The top of a lifting table carries a stack of insulation boards, 2,440 x 1,220 mm and up to 2,000 N. The top is glued up from three like layers under a thin wear sheet. Design one layer.

- The finished top must support the boards over their whole area.
- The three layers together may be at most 75 mm thick.
- Steel supports below reach 905 mm to each side of the middle; the rest overhangs.
- Four 5 mm wood screws come up from the frame at x = ±265, y = ±400 mm from the middle. They stand 55 mm into the top and must not break through the layers.
- Both faces must take glue. The edges are open to a dry, dusty hall.
- 18 layers a year.

Plywood comes in sheets of 2,440 x 1,220 mm, the size of the boards, so each layer is one full sheet with no joints.

The screws choose the thickness. They stand 55 mm into the top: three 18 mm sheets make 54 mm and would let the tips through. Three of 22 mm make 66 mm, which leaves 11 mm above the tips and stays under the 75 mm limit. The load hardly matters, as 2,000 N is spread over 3 m² and the top overhangs its supports by only 315 mm.

The router drills four 3.5 mm pilot holes right through each layer at the screw positions. All layers are then alike, and the holes also line them up for gluing. Varnish seals the edges; the glued faces stay bare.

The model, in CadQuery:

```python
"""Table ply."""

import cadquery as cq

SIDES = (1, -1)
TABLE = (2440, 1220)
PLY_T = 22
BEARER_XS = (295, 840)
BEARER_SCREW, BEARER_SCREW_Y = 30, 400
WOOD_PILOT = 3.5


def grid(a, b):
    return [(i * a / 2, j * b / 2) for i in SIDES for j in SIDES]


PILOT_SPOTS = grid(2 * (BEARER_XS[0] - BEARER_SCREW), 2 * BEARER_SCREW_Y)

ply = (
    cq.Workplane("XY")
    .box(*TABLE, PLY_T, centered=(True, True, False))
    .faces(">Z")
    .workplane()
    .pushPoints(PILOT_SPOTS)
    .hole(WOOD_PILOT)
)

result = ply
```
